- Holds two small cameras at the tail of a drone. Together they measure distance, so neither may turn against the other when the tail panel bends.
- Datum: the point midway between the lenses.
- Cameras: centres 14 mm to the left and right. Each body is 8.0 mm square with 1 mm corner radii, and has a back plate 8 mm wide and 10 mm high that must seat against the bracket's inner face.
- Lenses: 7 mm across, standing free in 7.6 mm holes in the panel.
- Panel: two bosses, 4.4 mm across, 3 mm to the left and right of the datum, each for a 2 mm screw with a 3.8 mm head.
- A deck lies 8 mm above the datum.
- Load: only the cameras, 0.7 g each, and vibration.
- 10,000 a year.

The two lenses must keep their angle while the panel flexes, so the bracket touches the panel only at its middle. The ends with the cameras stand free.

I blank it from 1.5 mm aluminium 5052. It is flat, so one die does it without bends that could scatter the cameras' angle.

Each camera is bonded in an 8.1 mm square hole. The hole sets it straight to about 1 degree, and the glue then stops it from turning or backing out. The 10 mm back plate overlaps the hole by about 1 mm above and below and sets the depth. The ends are 11.2 mm high, which leaves 1.55 mm of metal round each hole. That is just over the sheet's thickness, so it can be pierced cleanly. It also keeps the top 5.6 mm above the datum, clear of the deck.

Between the ends the bar narrows to 7.2 mm, still wide enough for the two 2.3 mm screw holes and the screw heads. The whole bracket is 39.2 mm long.

The part in CadQuery (millimetres):

```python
"""Tail bracket, drawn flat: x runs to the drone's left, y up, and z forward from the face that lies on the panel's bosses. The datum between the lenses is at x = 0, y = 52."""

import cadquery as cq

GLUE_GAP = 0.05
CLEAR_D = 2.3
EYE_BODY = 8
BRACKET_THICK = 1.5
BRACKET_END = 5.6
BRACKET_BAR = 3.6
TAIL_EYE = (14, 52)
both = lambda *spots: [(s * x, y) for x, y in spots for s in (1, -1)]
TAIL_SCREWS = both((3, TAIL_EYE[1]))


def mirrored(half):
    """A whole outline from its +u half."""
    return [*half, *((-x, y) for x, y in reversed(half))]


def upright_edges(body, *offsets):
    """The upright edges at these distances to either side of x = 0."""
    return body.edges("|Z").filter(lambda e: any(abs(abs(e.Center().x) - x) < 1e-3 for x in offsets))


def stereo_bar(x, z, thick):
    """A bracket for the cameras at x and -x."""
    end, bar = BRACKET_END, BRACKET_BAR
    corners = mirrored([(x - 9, z - bar), (x - end, z - end), (x + end, z - end), (x + end, z + end), (x - end, z + end), (x - 9, z + bar)])
    body = cq.Workplane("XY").polyline(corners).close().extrude(thick)
    body = upright_edges(body, x - 9, x + end).fillet(2)
    return upright_edges(body, x - end).fillet(1)


def eye_pockets(eyes, thick, play=GLUE_GAP):
    side = EYE_BODY + 2 * play
    return cq.Workplane("XY").pushPoints(eyes).rect(side, side).extrude(thick).edges("|Z").fillet(1)


result = (
    stereo_bar(*TAIL_EYE, BRACKET_THICK)
    .cut(eye_pockets(both(TAIL_EYE), BRACKET_THICK))
    .faces(">Z")
    .workplane(origin=(0, 0, 0))
    .pushPoints(TAIL_SCREWS)
    .hole(CLEAR_D)
)
```
